A toy's battery bay holds AA cells lying flat. Each end of the series needs one terminal that presses on a single cell and passes 1.6 A to a soldered lead. Customers return toys whose cells lose contact, so aim for about 2 N.

Measure from the top of the terminal's post, at its 2.2 mm screw: x toward the end wall, z up, in mm. The cell's axis lies at z = -15.55, and its end face at x = 4.15. The bay's roof is between z = -6.5 and -8. A slot 5.4 wide in it, from x = 3.15 to 6.9, lets the terminal down into the bay, where the end wall stands at x = 7. Cells are changed often, by hand and at a slant. 120,000 pieces a year, indoors.

A coil spring would need its own seat and a separate joint to the lead. A stamped strip is foot, spring and solder tag in one, and at this number a die pays.

Phosphor bronze, nickel plated, conducts, solders and stays springy. The strip is 5 mm wide, for 0.2 mm a side in the slot, and 0.38 mm thick.

A flat foot with a 2.5 mm hole lies on the post. The strip then bends down by 97° into a straight finger of 14 mm, and back by 35° at the cell's axis. That bend is the rounded crest that touches the cell, and the tip beyond it leads a slanting cell in.

This is its shape with a cell in place, so the force comes from over-bending in the die. With a lever of about 15 mm, the finger alone would give 2.2 N a millimetre. But the first bend and the 2.6 mm of foot beyond the screw's head flex nearly as much, so each millimetre gives about 1.2 N at 155 MPa, and 2 N takes about 1.7 mm at 260 MPa. With no cell in place, the tip's end then stands about 0.5 mm inside the line of the cell's end face, so a cell must go in one end first, pressed against the contact there. The amount is to be set on first pressings.

The part in CadQuery (millimetres):

```python
"""Cell terminal. The origin is the brief's, but here y runs toward the end wall, and x across the strip.

CELL_Z and CONTACT_Z are heights above the bay's mouth; CONTACT_X is the screw's distance from the bay's middle.
"""

import math
import cadquery as cq

SMALL_SCREW = {"d": 2.2, "length": 6.5, "head": 4.2, "high": 1.83, "pilot": 1.75, "clear": 2.5, "boss": 4.6, "recess": 4.6}
CELL_LONG = 50.3
CELL_Z = 7.45
CONTACT_T, CONTACT_W, CONTACT_R, CONTACT_Z, CONTACT_X = 0.38, 5, 1.2, 23, 21
CONTACT_BENDS, CONTACT_TIP, CONTACT_FOOT = (97, 35), 3, 3


def contact_runs():
    """From its screw: the flat foot and the finger, whose crest presses on the end of the cell."""
    first, second = map(math.radians, CONTACT_BENDS)
    lean, outer = first - math.pi / 2, CONTACT_R + CONTACT_T
    finger = (CONTACT_Z - CELL_Z - CONTACT_R * (1 + math.sin(lean)) - outer * math.sin(lean)) / math.cos(lean)
    foot = CELL_LONG / 2 - CONTACT_X + finger * math.sin(lean) - CONTACT_R * math.cos(lean) + outer * (1 - math.cos(lean))
    return foot, finger


foot, finger = contact_runs()
half = CONTACT_W / 2

# Ends of the straight runs along the middle of the strip: y, z and heading
y, z, heading = foot, CONTACT_T / 2, 0.0
run = [(-CONTACT_FOOT, z, heading), (y, z, heading)]
for angle, length in zip((-CONTACT_BENDS[0], CONTACT_BENDS[1]), (finger, CONTACT_TIP)):
    radius = math.copysign(CONTACT_R + CONTACT_T / 2, angle)
    turned = heading + math.radians(angle)
    y += radius * (math.sin(turned) - math.sin(heading))
    z += radius * (math.cos(heading) - math.cos(turned))
    heading = turned
    run.append((y, z, heading))
    y += length * math.cos(heading)
    z += length * math.sin(heading)
    run.append((y, z, heading))

upper, lower = (
    [(y - side * math.sin(a), z + side * math.cos(a)) for y, z, a in run]
    for side in (CONTACT_T / 2, -CONTACT_T / 2)
)

strip = (
    cq.Workplane("YZ")
    .moveTo(*upper[0])
    .lineTo(*upper[1])
    .tangentArcPoint(upper[2], relative=False)
    .lineTo(*upper[3])
    .tangentArcPoint(upper[4], relative=False)
    .lineTo(*upper[5])
    .lineTo(*lower[5])
    .lineTo(*lower[4])
    .tangentArcPoint(lower[3], relative=False)
    .lineTo(*lower[2])
    .tangentArcPoint(lower[1], relative=False)
    .lineTo(*lower[0])
    .close()
    .extrude(half, both=True)
)
strip = strip.cut(cq.Workplane("XY").circle(SMALL_SCREW["clear"] / 2).extrude(2, both=True))

result = strip
```
